The coil that releases a 24 V holding brake needs a former that insulates it from the iron round it. With z = 0 at its floor, the iron's ring groove is 22.6 mm inside, 36.4 mm outside and 12.9 mm deep, and a 3 mm hole through the floor at 14.5 mm radius takes the coil's ends out. The former carries 1200 turns of 0.2 mm enamelled wire up to 35.8 mm across, runs at 120 °C or more and is then sealed in with resin poured from the open side; the yearly need is 20,000.

Every tenth of a millimetre of former costs turns, so the walls are as thin as the resin will fill: 0.9 mm at the flanges' roots and about the same in the tube. Glass-filled PBT bears the heat and insulates. It is injection moulded, with two slides for the winding room and a core for the bore.

The bobbin is 12.5 mm long, 36 mm across and 22.8 mm in the bore, so it drops into the groove and ends 0.4 mm below the pole face. The winding room is 10.7 x 5.5 mm. Bare copper, 1200 × 0.0314 = 38 mm², fills 64% of it, so the wire must be laid in neat layers.

A 3 mm slot in the rear flange leads the ends to the hole. A flat 0.5 mm deep on the rims leaves 0.7 mm to the iron: room for the gate's stub, and a way in for the resin.

The part in build123d (millimetres):

```python
"""Brake bobbin. The coil's ends leave through a slot in its rear flange. A flat keeps the gate's vestige off the outer pole, and lets the resin run in."""

import math
from build123d import *

DRAFT = 1
SLIM_DRAFT = 0.7
COIL_GROOVE = (22.6, 36.4)
BOBBIN_WALL = 0.9
BOBBIN_L = 12.5
BOBBIN_R = 0.4
GATE_FLAT = 0.5                 # off the rim of the bobbin's flanges
TERMINAL_R = 14.5
TERMINAL_HOLE = 3


def slope(length, angle):
    return length * math.tan(math.radians(angle))


def half_section(*points):
    """Sketch of (radius, z) points, to be revolved about z; a third number rounds that corner."""
    with BuildSketch(Plane.XZ) as section:
        Polygon(*[p[:2] for p in points], align=None)
        for r, z, corner in (p for p in points if len(p) == 3):
            fillet(section.vertices().sort_by_distance((r, z, 0))[0], corner)
    return section.sketch


def stadium(r0, r1, width, angles):
    """Radial slots or ribs with round ends; r0 and r1 are the centres of the ends."""
    with BuildSketch() as slots:
        for angle in angles:
            with PolarLocations((r0 + r1) / 2, 1, angle):
                SlotCenterToCenter(r1 - r0, width)
    return slots.sketch


BOBBIN_BORE, BOBBIN_D = COIL_GROOVE[0] + 0.2, COIL_GROOVE[1] - 0.4
BOBBIN_TUBE = BOBBIN_BORE + 2 * BOBBIN_WALL + 0.2
BOBBIN_RIM = BOBBIN_WALL - slope((BOBBIN_D - BOBBIN_TUBE) / 2, DRAFT)

with BuildPart() as bobbin:
    revolve(half_section((BOBBIN_BORE / 2, 0), (BOBBIN_D / 2, 0), (BOBBIN_D / 2, BOBBIN_RIM), (BOBBIN_TUBE / 2, BOBBIN_WALL, BOBBIN_R),
                         (BOBBIN_TUBE / 2, BOBBIN_L - BOBBIN_WALL, BOBBIN_R), (BOBBIN_D / 2, BOBBIN_L - BOBBIN_RIM), (BOBBIN_D / 2, BOBBIN_L),
                         (BOBBIN_BORE / 2 + slope(BOBBIN_L, SLIM_DRAFT), BOBBIN_L)), Axis.Z)
    extrude(stadium(TERMINAL_R + 0.1, BOBBIN_D, TERMINAL_HOLE, [0]), amount=BOBBIN_WALL, mode=Mode.SUBTRACT)
    with BuildSketch():
        with Locations((0, BOBBIN_D / 2)):
            Rectangle(BOBBIN_D, 2 * GATE_FLAT)
    extrude(amount=BOBBIN_L, mode=Mode.SUBTRACT)

result = bobbin.part
```
